Design the pinion that takes a 400 W servomotor's torque to the roll axis of a robot's forearm. The motor's shaft is 14 mm thick, with a 5 mm key and an M5 thread in its end; measured from the motor's face, its shoulder lies at 5 mm and its end at 30 mm. The mating wheel has 42 teeth of module 1.5, its axis lies 57 mm away, and its teeth run from 26 to 40 mm. Up to 18 mm the pinion passes through a 32 mm hole, and a wall stands at 44 mm. Torque is 1.27 N m rated and about 3.8 N m at peak, reversing often, at up to 3,900 rpm in grease. The volume is 300 a year.

The centre distance fixes the teeth: 2 × 57 / 1.5 - 42 = 34. Force is no trouble, since 3.8 N m at a pitch radius of 25.5 mm is only 149 N. Wear and backlash under constant reversing matter more, so the pinion is 16MnCr5, hobbed and case hardened, and its bore is ground afterwards to run true.

The teeth run from 25 to 39 mm and share 13 mm with the wheel. A hub 26 mm across reaches back to the shaft's shoulder, with 3 mm of air in the 32 mm hole.

The shaft ends inside the toothed part. A 22 mm recess in the front therefore goes down to 30.5 mm and takes an end washer and screw, whose head stays below the pinion's face. Its floor lies 0.5 mm past the shaft's end, so the screw clamps the pinion and not the shaft. The keyway is broached.

CAD program (build123d, mm):

```python
"""J4 pinion."""

import math
from typing import NamedTuple
from build123d import *

AZ = Plane.XY


class Servo(NamedTuple):
    """A housed AC servomotor with brake and encoder; its shaft points along +z from the flange face."""
    watts: int
    torque: float
    side: float
    pilot: float
    spigot: float  # the pilot's length
    circle: float
    screw: int
    flange: float
    shaft: float
    reach: float
    end_screw: int
    stator: float
    brake: float
    encoder: float
    plug: float
    grams: int

    @property
    def shoulder(self):
        return self.spigot + 2


class Gear(NamedTuple):
    module: float
    teeth: int
    tip: float
    shift: float = 0
    backlash: float = 0.06


def spur(module, teeth):
    return Gear(module, teeth, module * (teeth + 2))


KEY = {8: (3, 1.4), 14: (5, 2.3), 19: (6, 2.8), 22: (6, 2.8)}  # DIN 6885 width, and depth in the hub
LEAD_IN = 0.5
J4_SERVO = Servo(400, 1.27, 60, 50, 3, 70, 4, 6, 14, 30, 5, 70, 32, 23, 12, 1600)
J4_PINION = spur(1.5, 34)
J4_TEETH = (160, 172)
J4_HUB = 26
J4_MOTOR = 134


def level(way, height):
    return way.offset(height)


def spot(way, place, height):
    return way.from_local_coords((*place, height))


def slab(xs, ys, zs, mode=Mode.ADD):
    """A block between the given coordinates."""
    with Locations((min(xs), min(ys), min(zs))):
        return Box(*(abs(b - a) for a, b in (xs, ys, zs)), align=Align.MIN, mode=mode)


def spun(profile, way=AZ, at=(0, 0)):
    """The solid of a profile (radius, level) turned about a way; a third number rounds that corner."""
    points = [spot(way, (at[0] + p[0], at[1]), p[1]) for p in profile]
    outline = Face(Wire.make_polygon(points))
    for point, p in zip(points, profile):
        if len(p) > 2:
            outline = outline.fillet_2d(p[2], [min(outline.vertices(), key=lambda v: (Vector(v) - point).length)])
    return Solid.revolve(outline, 360, Axis(spot(way, at, 0), way.z_dir))


def turned(profile, way=AZ, at=(0, 0), mode=Mode.ADD):
    return add(spun(profile, way, at), mode=mode)


def toothed(gear):
    """The outline of hobbed involute teeth, the first on +x."""
    m, z, press = gear.module, gear.teeth, math.radians(20)
    pitch, tip = m * z / 2, gear.tip / 2
    base, root = pitch * math.cos(press), pitch + m * (gear.shift - 1.25)
    involute = lambda a: math.tan(a) - a
    half = lambda r: (math.pi * m / 2 + 2 * gear.shift * m * math.tan(press) - gear.backlash) / (2 * pitch) + involute(press) - involute(math.acos(min(base / r, 1)))
    on = lambda r, a: (r * math.cos(a), r * math.sin(a))
    foot, step, edges = root + 0.4 * m, math.tau / z, []
    middle = (foot + tip) / 2
    for a in (k * step for k in range(z)):
        edges += [Edge.make_three_point_arc(on(foot, a - half(foot)), on(middle, a - half(middle)), on(tip, a - half(tip))),
                  Edge.make_three_point_arc(on(tip, a - half(tip)), on(tip, a), on(tip, a + half(tip))),
                  Edge.make_three_point_arc(on(tip, a + half(tip)), on(middle, a + half(middle)), on(foot, a + half(foot))),
                  Edge.make_three_point_arc(on(foot, a + half(foot)), on(root, a + step / 2), on(foot, a + step - half(foot)))]
    return Face(Wire(edges))


def cut_teeth(gear, start, end):
    """Cuts the gaps between the teeth into a turned blank."""
    gaps = Face(Wire.make_circle(gear.tip / 2 + 2), [toothed(gear._replace(tip=gear.tip + 0.2)).outer_wire()])
    extrude(level(AZ, start) * gaps, amount=end - start, dir=(0, 0, 1), mode=Mode.SUBTRACT)


def keyway(shaft, start, end):
    wide, deep = KEY[shaft]
    slab((0, shaft / 2 + deep), (-wide / 2, wide / 2), (start, end), Mode.SUBTRACT)


def broken(profile, *corners_at, by=LEAD_IN):
    """The profile with a chamfer at each of the numbered corners."""
    out = []
    for k, p in enumerate(profile):
        toward = lambda q: tuple(a + (b - a) * by / math.dist(p, q) for a, b in zip(p, q))
        out += [toward(profile[k - 1]), toward(profile[(k + 1) % len(profile)])] if k in corners_at else [p]
    return out


def pinion_profile(gear, shaft, hub, start, teeth, sunk=None):
    """A wheel on a keyed shaft, z from the motor's face; sunk is the floor of the recess for its end washer."""
    recess = [(11, teeth[1]), (11, sunk), (shaft / 2, sunk)] if sunk else [(shaft / 2, teeth[1])]
    return broken([(shaft / 2, start), (hub / 2, start), (hub / 2, teeth[0]), (gear.tip / 2, teeth[0]), (gear.tip / 2, teeth[1]), *recess], 0, 1, 3, 4)


J4_PINION_TEETH = (J4_TEETH[0] - J4_MOTOR - 1, J4_TEETH[1] - J4_MOTOR + 1)
J4_PINION_PROFILE = pinion_profile(J4_PINION, J4_SERVO.shaft, J4_HUB, J4_SERVO.shoulder, J4_PINION_TEETH, J4_SERVO.reach + 0.5)
profile = J4_PINION_PROFILE
gear = J4_PINION
teeth = J4_PINION_TEETH
shaft = J4_SERVO.shaft

with BuildPart() as wheel:
    turned(profile)
    cut_teeth(gear, *teeth)
    keyway(shaft, 0, teeth[1])

result = wheel.part
```
